On top of each press-brake cylinder, this housing holds a worm in mesh with the wheel that turns the depth-stop screw; 600 are needed a year. Measured from the screw's axis at the cylinder's top, which is 220 x 210 mm with M16 threads at ±85 and ±40 mm, the wheel is 138.5 mm across, 30 wide and centred 66 up; the worm, 41.5 mm across, runs 84 behind at that height in 47 mm bearings, under caps at ±110 mm with four M5 screws on a 58 mm circle; and a lid with a 162 mm spigot, 19 deep, lies 115 up. Oil lifts the lid with 134 kN, which long M16 screws take down to the cylinder, a switch's torque arm needs an M5 thread 44 mm ahead of the worm's axis and 36 above it, and the grease-packed housing is lowered over the wheel with the worm inside.

The long screws pass the lid's 134 kN straight to the cylinder, so the housing stays squeezed between lid and cylinder. Cast iron suits that, and sand casting round a core forms the closed room for wheel, worm and grease at 600 a year.

- The 156 mm bore leaves 8.8 mm round the wheel. The teeth overlap by 6 mm, so the housing can come down set back by 7.5 mm and then slide forward into mesh.
- One 47 mm bore runs through both ends. It seats both bearings in line and clears the worm's thread by 2.75 mm, so the worm goes in from the end.
- The cored room, 136 x 186 mm and 84 high, keeps the front wall at 15 to 17 mm and holds grease.
- Front and rear lean 2.5 mm over the height, as draft for the mould.
- Both end faces have the same M5 threads, including the torque arm's, so one drilling pattern does for both.

CAD program (build123d, mm):

```python
"""Worm housing."""

import math
from build123d import *

SIDES = (-1, 1)  # right, left
BARREL_W = 220
BARREL_D = 210
HOUSING_REAR = -120
HOUSING_H = 115
HOUSING_DRAFT = 2.5
HOUSING_BORE = 156
WORM_BEARING = 47
LID_SEAT = 162
LID_SPIGOT = 19
HOUSING_HOLES = [(x, y) for x in (-85, 85) for y in (-40, 40)]
HOUSING_ROOM, HOUSING_ROOM_H = (-68, 68, -98, 88, 20), 84  # cored, for even walls and for grease
WHEEL_Z = 66
WORM_Y = -84
G14, G12, G1 = 13.16, 20.96, 33.25  # pipe threads
WORM_CAP_CIRCLE = 58
TORQUE_ARM_HOLE = (44, 36)
METRIC = {3: (0.5, 3.4, 5.5, 6.5, 5.5, 2, 2.4), 4: (0.7, 4.5, 7, 8, 7, 2.8, 3.2), 5: (0.8, 5.5, 8.5, 10, 8, 3.5, 4.7), 6: (1, 6.6, 10, 11, 10, 4, 5.2),
          8: (1.25, 9, 13, 15, 13, 5.3, 6.8), 10: (1.5, 11, 16, 18, 16, 6.4, 8.4), 12: (1.75, 13.5, 18, 20, 18, 7.5, 10.8),
          16: (2, 17.5, 24, 26, 24, 10, 14.8), 20: (2.5, 22, 30, 33, 30, 12.5, 18), 24: (3, 26, 36, 40, 36, 15, 21.5)}
PITCH, CLEAR, CAP_HEAD, COUNTERBORE, FLATS, HEX_HEAD, NUT_HEIGHT = ({d: row[k] for d, row in METRIC.items()} for k in range(7))
CAVITY_10 = 22.23
PITCH |= {G14: 1.337, G12: 1.814, G1: 2.309, CAVITY_10: 1.814}
CUT = Mode.SUBTRACT
WAY = {"x": (1, 0, 0), "y": (0, 1, 0), "z": (0, 0, 1), "-x": (-1, 0, 0), "-y": (0, -1, 0), "-z": (0, 0, -1)}
CENTRE = [(0, 0)]


def across(axis, where):
    return {"x": Plane.YZ.offset(where), "y": Plane.XZ.offset(-where), "z": Plane.XY.offset(where)}[axis]


def circle_of(count, d, start=45):
    return [(d / 2 * math.cos(a), d / 2 * math.sin(a)) for a in (math.radians(start + 360 * k / count) for k in range(count))]


def shifted(places, u, v):
    return [(a + u, b + v) for a, b in places]


def outline(corners):
    """A sketch through corners (u, v) or (u, v, radius)."""
    if sum(a[0] * b[1] - b[0] * a[1] for a, b in zip(corners, [*corners[1:], corners[0]])) < 0:
        corners = corners[::-1]
    with BuildSketch() as sketch:
        Polygon(*[c[:2] for c in corners], align=None)
        for u, v, radius in (c for c in corners if len(c) == 3 and c[2]):
            fillet(sketch.vertices().sort_by_distance((u, v, 0))[0], radius)
    return sketch.sketch


def oblong(u0, u1, v0, v1, radius=0):
    return outline([(u0, v0, radius), (u1, v0, radius), (u1, v1, radius), (u0, v1, radius)])


def prism(axis, section, start, end, mode=Mode.ADD):
    section = outline(section) if isinstance(section, list) else section
    extrude(across(axis, min(start, end)) * section, abs(end - start), dir=WAY[axis], mode=mode)


def boss(axis, d, start, end, places=CENTRE, mode=Mode.ADD):
    with BuildSketch() as rounds:
        with Locations(*places):
            Circle(d / 2)
    prism(axis, rounds.sketch, start, end, mode)


def bore(axis, d, start, end, places=CENTRE):
    boss(axis, d, start, end, places, CUT)


def tapped(axis, d, face, depth, places=CENTRE):
    """Blind threads; the core hole runs three pitches on. depth has the sign of the way in."""
    bore(axis, d, face, face + depth, places)
    bore(axis, round(d - PITCH[d], 1), face, face + depth + math.copysign(3 * PITCH[d], depth), places)


def make_housing_room(low=0):
    """The room round the wheel, as its core leaves it."""
    with BuildPart() as room:
        prism("z", oblong(*HOUSING_ROOM), low, HOUSING_ROOM_H)
        fillet(room.edges().group_by(Axis.Z)[-1], 6)
    return room.part


w, front, draft = BARREL_W / 2, BARREL_D / 2, HOUSING_DRAFT
with BuildPart() as housing:
    prism("x", [(HOUSING_REAR, 0), (front, 0), (front - draft, HOUSING_H), (HOUSING_REAR + draft, HOUSING_H)], -w, w)  # with draft
    bore("z", HOUSING_BORE, 0, HOUSING_H)
    add(make_housing_room(), mode=CUT)
    bore("z", LID_SEAT, HOUSING_H - LID_SPIGOT - 2, HOUSING_H)
    bore("z", CLEAR[16], 0, HOUSING_H, HOUSING_HOLES)
    bore("x", WORM_BEARING, -w, w, [(WORM_Y, WHEEL_Z)])  # housing seat 6204
    for s in SIDES:
        tapped("x", 5, s * w, -s * 10, shifted([*circle_of(4, WORM_CAP_CIRCLE), TORQUE_ARM_HOLE], WORM_Y, WHEEL_Z))

result = housing.part
```
